Round the edge of a drum throne's cushion, this part of the cover joins the top panel to the underside of the seat. From the board's underside as datum, the cushion is to finish 356 mm across, with the top panel's seam 81 mm up on a 173 mm radius; the 354 mm plywood board has a 12 mm rounded lower edge and a 1 mm deep rebate from 139 mm radius outward, where staples on a 152 mm radius hold the cover and a cloth disc later hides them. It is rubbed by legs and wiped clean after every show, must stay taut as the foam is squashed, and 5,000 are needed a year.

Rubbing and wiping call for vinyl-coated cloth, 1 mm thick. It is cut as a flat strip, sewn into a ring and pulled over the cushion, so no cloth is wasted on a shaped piece.

It runs from the seam at 81 mm down the side, round the board's edge at a 13 mm outer radius, and in underneath to a 140 mm radius. That leaves 12 mm of cloth inside the staples, so they do not tear out at the edge. A single layer lies flush in the 1 mm rebate, but a flat strip that fits the 178 mm radius of the side is 239 mm too long for the 140 mm radius, so it has to be gathered in small, even pleats under the board, which the program leaves out. A pleat is three layers, 3 mm thick, and stands 2 mm out of the rebate. That does no harm: the cloth disc covers the pleats out to 165 mm radius, their outer ends run out round the board's lower edge, where they show only from below, and the seat's bracket reaches only 96 mm from the middle.

A row of 200 stitches, each 4 mm long, runs round 7 mm below the top seam. It holds the turned-in allowance flat, so no ridge forms under the thighs. The strip's ends meet in one upright seam.

The part in FreeCAD (millimetres):

```python
"""Side band."""

import math

import FreeCAD as App
import Part
from FreeCAD import Vector

SEAT_D, SEAT_H, SEAT_EDGE, VINYL = 356, 98, 13, 1
SEAM_R, SEAM_H, STITCH, FLAT_R, CROWN_R, CROWN_DROP = 173, 81, 7, 90, 145, 3
STITCHES, STITCH_L, THREAD_MARK = 200, 4, 0.3
BAND_SEAM_WAY = 45
WRAP_R = 140

r = SEAT_D / 2
side_r = ((r - SEAM_R) ** 2 + (2 * STITCH) ** 2) / (2 * (r - SEAM_R))  # the arc that leans in to the seam
stitch_z = SEAM_H - STITCH
stitch_r = r - side_r + math.sqrt(side_r**2 - STITCH**2)

AXIS = Vector(0, 0, 1)


def line(x1, z1, x2, z2):
    return Part.LineSegment(Vector(x1, 0, z1), Vector(x2, 0, z2)).toShape()


def tangent_arc(start, tangent, end):
    """An arc from start to end that leaves start along the unit vector tangent."""
    chord = end - start
    along = chord / chord.Length
    cosine = tangent.dot(along)
    bulge = (tangent - along * cosine) * (chord.Length / 2 / (1 + cosine))
    return Part.Arc(start, start + chord * 0.5 + bulge, end).toShape()


def side():
    """The cushion's side, drawn from the seam down to the underside."""
    return [
        Part.Arc(
            Vector(SEAM_R, 0, SEAM_H),
            Vector(stitch_r, 0, stitch_z),
            Vector(r, 0, SEAM_H - 2 * STITCH),
        ).toShape(),
        line(r, SEAM_H - 2 * STITCH, r, SEAT_EDGE),
        tangent_arc(Vector(r, 0, SEAT_EDGE), Vector(0, 0, -1), Vector(r - SEAT_EDGE, 0, 0)),
    ]


# the cushion inside the vinyl
crown_end = Vector(CROWN_R, 0, SEAT_H - CROWN_DROP)
crown = tangent_arc(Vector(FLAT_R, 0, SEAT_H), Vector(1, 0, 0), crown_end)
shoulder = tangent_arc(crown_end, crown.tangentAt(crown.LastParameter), Vector(SEAM_R, 0, SEAM_H))
cushion_wire = Part.Wire(
    [line(0, SEAT_H, FLAT_R, SEAT_H), crown, shoulder]
    + side()
    + [line(r - SEAT_EDGE, 0, 0, 0), line(0, 0, 0, SEAT_H)]
)
cushion = Part.Face(cushion_wire).makeOffset2D(-VINYL, join=2).revolve(Vector(0, 0, 0), AXIS, 360)

band_wire = Part.Wire(
    [line(WRAP_R, SEAM_H, SEAM_R, SEAM_H)]
    + side()
    + [line(r - SEAT_EDGE, 0, WRAP_R, 0), line(WRAP_R, 0, WRAP_R, SEAM_H)]
)
band = Part.Face(band_wire).revolve(Vector(0, 0, 0), AXIS, 360).cut(cushion)

# the seam of the strip's ends, at the back
seam = Part.makeBox(
    2 * THREAD_MARK, 2 * THREAD_MARK, SEAM_H, Vector(r - THREAD_MARK, -THREAD_MARK, 0)
).rotated(Vector(0, 0, 0), AXIS, BAND_SEAM_WAY)

# the topstitching
stitch = Part.makeBox(
    2 * THREAD_MARK,
    STITCH_L,
    2 * THREAD_MARK,
    Vector(stitch_r - THREAD_MARK, -STITCH_L / 2, stitch_z - THREAD_MARK),
)
stitches = [stitch.rotated(Vector(0, 0, 0), AXIS, i * 360 / STITCHES) for i in range(STITCHES)]

result = band.cut(seam).cut(stitches)
Part.show(result)
```
